Design the floor of a dressing table's case, which ties the uprights together and passes the legs' loads into them. Datum: middle of its underside, x to the right, y to the rear.

Above it stand three 15 mm uprights at x = -442.5, 0 and 442.5, the outer ones from y = -198 to 198. Their lower edges have holes 21 mm deep at y = ±136 for 8 x 30 dowels, and 2.8 mm screw pilots at y = ±104. The back, centred on y = 190.5, has pilots at x = ±221.25.

Below it, two leg cleats 32 mm thick are held by M6 x 50 bolts from underneath, at x = ±346, y = ±80 and x = ±390, y = ±64. A shove on the table can put about 1 kN in a bolt. Behind their fronts, the drawers clear the panel by 11 mm. Yearly need: 5,000, for a heated room.

The bolts settle this panel. Each has to hold about 1 kN without pulling out of the board, so it goes right through into a T-nut whose 19 mm flange bears on the upper face. Round its 7.5 mm bore the flange has 239 mm² of board, which gives 4 N/mm². A 50 mm bolt passes the cleat and 15 mm of board and stands 3 mm proud, well under the drawers.

I use 15 mm MDF, 900 x 396 mm, flush with the uprights. Six blind holes, 11 mm deep, take the dowels that place them. Eight countersunk 4.5 mm holes take 4 x 40 screws from below, so 25 mm of each screw is in an upright or the back.

The board is sawn, eased round its lower edges and bored for the screws. It is then painted, and the dowel holes and T-nut bores follow from above, free of paint.

The part in CadQuery (millimetres):

```python
"""Bottom."""

import cadquery as cq

WIDTH = 900
DEPTH = 396
BOARD = 15
SIDE_X = (WIDTH - BOARD) / 2
BAY_X = SIDE_X / 2
BACK_Y = (DEPTH - BOARD) / 2
CAM_Y = 136
SYSTEM = 32  # pitch of the 32 mm cabinet system
INNER_Y = CAM_Y - SYSTEM  # the screws in the uprights; the dowels lie at CAM_Y, below the cam locks that hold the case's top
EASE = 0.5  # broken edges
DOWEL_IN_FACE = (8.1, 11)
PANEL_CLEAR = 4.5
PANEL_SINK = 8
TEE_BORE = 7.5
LEG_X = 368
CLEAT_BOLT_ROWS = ((-22, 80), (22, 64))  # inner and outer row differ, so that a cleat fits only with its legs leaning outward


def pair(size):
    return -size, size


UPRIGHT_X = (-SIDE_X, 0, SIDE_X)
BOTTOM_DOWELS = [(x, y) for x in UPRIGHT_X for y in pair(CAM_Y)]
BOTTOM_SCREWS = [(x, y) for x in UPRIGHT_X for y in pair(INNER_Y)] + [(x, BACK_Y) for x in pair(BAY_X)]
BOTTOM_TEES = [(end * (LEG_X + x), y) for end in pair(1) for x, row in CLEAT_BOLT_ROWS for y in pair(row)]

# seen from below: y still points to the back, x is reversed
UNDERSIDE = cq.Plane(origin=(0, 0, 0), xDir=(-1, 0, 0), normal=(0, 0, -1))

bottom = (
    cq.Workplane("XY")
    .box(WIDTH, DEPTH, BOARD, centered=(True, True, False))
    .faces("<Z").edges().chamfer(EASE)
)

# dowel holes and T-nut bores
bottom = (
    bottom.faces(">Z").workplane(origin=(0, 0, 0))
    .pushPoints(BOTTOM_DOWELS).hole(*DOWEL_IN_FACE)
    .faces(">Z").workplane(origin=(0, 0, 0))
    .pushPoints(BOTTOM_TEES).hole(TEE_BORE)
)

# screw holes, countersunk from below
bottom = (
    bottom.copyWorkplane(cq.Workplane(UNDERSIDE))
    .pushPoints(BOTTOM_SCREWS).cskHole(PANEL_CLEAR, PANEL_SINK, 90)
)

result = bottom
```
